A radio sound player has to ride between the two left legs of a drone, held by the front leg only. This part connects them. Datum: the player's centre on its mounting face, x forward, y up along the legs.

- Player: 84 × 64 mm, 30 mm deep, 130 g, with M4 threads 9 mm deep at x ±28, y 0. M4 × 10 screws come through from the far side.
- Clamp on the front leg: a flat face 38 × 22 mm centred at x 75, on the same side as the player and level with its mounting face. M3 threads at (61, 7) and (89, -7).
- The rear leg is at x -75; stay clear of it by 15 mm or more.
- Load: 8 g in a hard landing, about 10 N at the player, in any direction
- Outdoors, 30 a year

Both faces lie in one plane, so a flat plate does it, cut by laser with no bends. 5052 is strong enough and keeps well outdoors once anodised.

The plate is 134 × 44 mm with 8 mm corners. It runs from x -38, just past the rear player screw, to x 96, just past the clamp.

Thickness comes from bending out of its plane. The player sits 56 mm from the edge of the clamp, and 10 N there gives 0.56 N m. With 2 mm that is about 19 MPa and 0.3 mm of bending. At 1 mm the plate would bend eight times as far, over 2 mm.

The M4 holes are 4.5 mm and the M3 holes 3.4 mm. An M4 × 10 screw then enters the player by 8 mm, within its 9 mm thread. A 26 mm hole behind the player takes out about 3 g.

The model, in FreeCAD:

```python
"""Player plate."""

import FreeCAD as App
import Part
from FreeCAD import Vector

CLEAR = {2.5: 2.9, 3: 3.4, 4: 4.5, 5: 5.5, 6: 6.6}
STRUT_X = 75
GRIP_SCREW = 14
SADDLE_SCREW_Z = 7
SIDE_T = 2
UNIT_SCREW = 28
PLAYER_X = 0
PLAYER_PLATE = (-38, 96, 44)


def circles(points, d):
    return [Part.makeCylinder(d / 2, SIDE_T + 2, Vector(x, y, -1)) for x, y in points]


def side_plate(x0, x1, height, grips, unit_x):
    plate = Part.makeBox(x1 - x0, height, SIDE_T, Vector(x0, -height / 2, 0))
    corners = [e for e in plate.Edges if e.BoundBox.ZLength > SIDE_T / 2]
    plate = plate.makeFillet(8, corners)
    holes = circles([(x - s * GRIP_SCREW, s * SADDLE_SCREW_Z) for x in grips for s in (-1, 1)], CLEAR[3])
    holes += circles([(unit_x + s * UNIT_SCREW, 0) for s in (-1, 1)], CLEAR[4])
    holes += circles([(unit_x, 0)], 26)
    return plate.cut(holes)


result = side_plate(*PLAYER_PLATE, (STRUT_X,), PLAYER_X)
Part.show(result)
```
